A countershaft carries the mower's power from the engine's belts to the side of the head. You are to hold its inner bearing, on the moving cradle. One per machine, 300 a year.

Coordinates are from the rotor's axis, x to the rear, z up.
- The shaft is 30 mm across, nominally at (236, 303), and must move 30 mm up and down to fit and tighten belts.
- The bearing is a flange unit 108 mm square, with four M10 bolts on an 83 mm square.
- A jack screw's lug will be welded to your part, 41 mm below the housing's nominal lower edge.
- You can stand on the hood's rear slope, from (187, 110) up to (100, 240); on the hood's step at z = 110, back to x = 236; and on a beam's top at z = 155, x = 270 to 330.
- The belt guard needs an M8 fixing at (335, 345).

The belts load the bearing with about 900 N, mostly rearward. Dust is heavy.

The belts pull in the plane of the bearing's flange, so an upright plate in that plane is stiff exactly where it is loaded. It is 5 mm S235, laser cut.

Its lower edge follows the hood's slope for 125 mm, then the step and the beam's top, and is welded to all three. With a foot that long, 900 N at up to 178 mm above the beam is only 160 N m, and stress is no concern.

For the belt adjustment, the openings for shaft and bearing bolts are upright slots with 60 mm between end centres: one 36 mm wide for the shaft, four 11 mm wide for the bolts. The bearing can thus move 30 mm either way. The plate's top is at z = 393, which leaves 13 mm of steel above the bolt slots.

The rear edge leans out to carry a 9 mm hole for the guard. Below the slots the plate is left solid for the jack screw's lug.

The part in CadQuery (millimetres):

```python
"""Bearing stand, drawn flat from the rotor's axis: x is to the rear, y is the brief's z, and the thickness runs along z."""

import math
import cadquery as cq

HOOD_TOP = 240
HOOD_BACK = 236
HOOD_STEP = 110
HOOD_CROWN = (-55, 100)
HOOD_FOOT = 187
ARM_T = 5
CROSS_X, CROSS_Z, CROSS_BOX = 300, 125, (60, 3)
COUNTER_SLIDE = 30
UCF206 = (108, 80, 83, 12, 14, 31, 18, 30, 62, 38.1, 15.9, 19, 39.7, 6)
SIDE_CENTRES, SIDE_ANGLE = 384, 52
GUARD_BOLTS = [(335, 345), (810, 255)]


def polar(r, angle, about=(0, 0)):
    return (about[0] + r * math.cos(math.radians(angle)), about[1] + r * math.sin(math.radians(angle)))


def bearing_of(a, b):
    """The direction from a to b, in degrees."""
    return math.degrees(math.atan2(b[1] - a[1], b[0] - a[0]))


def circle_of(count, r, start=0, about=(0, 0)):
    return [polar(r, start + 360 * k / count, about) for k in range(count)]


COUNTER = polar(SIDE_CENTRES, SIDE_ANGLE)
HOOD_SLOPE = bearing_of((HOOD_FOOT, HOOD_STEP), (HOOD_CROWN[1], HOOD_TOP))
COUNTER_BOLTS = circle_of(4, UCF206[2] / math.sqrt(2), 45, COUNTER)


def countershaft_seat(plate):
    """Upright slots for a UCF206."""
    top_face = plate.faces(">Z").workplane(origin=(0, 0, ARM_T))
    for places, width in (([COUNTER], UCF206[7] + 6), (COUNTER_BOLTS, 11)):
        top_face = top_face.pushPoints(places).slot2D(2 * COUNTER_SLIDE + width, width, 90).cutThruAll()
    return top_face


CROSS_REAR, CROSS_TOP = CROSS_X + CROSS_BOX[0] / 2, CROSS_Z + CROSS_BOX[0] / 2

half, top = UCF206[0] / 2 + 8, COUNTER[1] + UCF206[0] / 2 + COUNTER_SLIDE + 6
stand = (
    cq.Workplane("XY")
    .polyline([
        polar(125, HOOD_SLOPE, (HOOD_FOOT, HOOD_STEP)),
        (HOOD_FOOT, HOOD_STEP),
        (HOOD_BACK - 6, HOOD_STEP),
        (CROSS_X - 38, CROSS_TOP),
        (CROSS_REAR - 6, CROSS_TOP),
        (GUARD_BOLTS[0][0] + 30, GUARD_BOLTS[0][1]),
        (COUNTER[0] + half, top),
        (COUNTER[0] - half, top),
    ])
    .close()
    .extrude(ARM_T)
    .edges("|Z and >X").fillet(20)
    .edges("|Z and >Y").fillet(15)
)
stand = countershaft_seat(stand).pushPoints(GUARD_BOLTS[:1]).hole(9)

result = stand
```
